The front bearing of a servo motor sits in an aluminium hub and must not move backwards when someone pushes a coupling onto the shaft with 500 N. Design what holds it.

Datum: the hub's rear face. The bearing's outer ring, with a face from 47 to 55 mm diameter and a 0.6 mm chamfer outside, stands proud of it by 0.02 to 0.26 mm, depending on tolerances. It must be clamped without play at either extreme. The hub is 62 mm across, with four M4 threads on a 66 mm circle, 90° apart, in small bosses.

A shaft shoulder of 35 mm turns inside, and a flywheel turns 7.7 mm behind the datum. Screw heads are 4 mm high. Only the outer ring may be touched. 3,000 a year.

The uneven height is the problem: a stiff plate would need shims. I use a flat ring that the screws bend over the bearing onto the hub, so it clamps at any height in the range.

From the bearing's edge to the screws is about 6 mm. Taking up 0.26 mm there rolls the ring by 0.043 rad, which strains its 49 mm bore by 0.043 x 1 / 24.5 = 0.18 %, or some 360 MPa. Mild sheet would yield and lose its grip, so the ring is hardened spring steel, 2 mm thick.

The bore overlaps the outer ring by 3 mm and clears the turning shoulder by 7 mm. The outside is 79 mm, which leaves 4.25 mm of metal beyond the 4.5 mm screw holes. Ring and heads take 6 mm of the 7.7 mm available. A 500 N push is 125 N a screw before prying.

Being flat, it is laser-cut with no further forming.

The part in FreeCAD (millimetres):

```python
"""Bearing retainer."""

import math
import FreeCAD as App
import Part
from FreeCAD import Vector

CLEARANCE = {3: 3.4, 4: 4.5, 5: 5.5}
RETAINER_D = 79
RETAINER_BORE = 49
RETAINER_T = 2
RETAINER_CIRCLE = 66


def polar(r, angle):
    return r * math.cos(math.radians(angle)), r * math.sin(math.radians(angle))


RETAINER_SCREWS = [polar(RETAINER_CIRCLE / 2, a) for a in range(0, 360, 90)]


def ring(outside, bore, height, z=0):
    base = Vector(0, 0, z)
    return Part.makeCylinder(outside / 2, height, base).cut(
        Part.makeCylinder(bore / 2, height, base)
    )


# Drawn flat, as it lies before its screws draw it down
retainer = ring(RETAINER_D, RETAINER_BORE, RETAINER_T)
for x, y in RETAINER_SCREWS:
    hole = Part.makeCylinder(CLEARANCE[4] / 2, RETAINER_T + 2, Vector(x, y, -1))
    retainer = retainer.cut(hole)

result = retainer
Part.show(result)
```
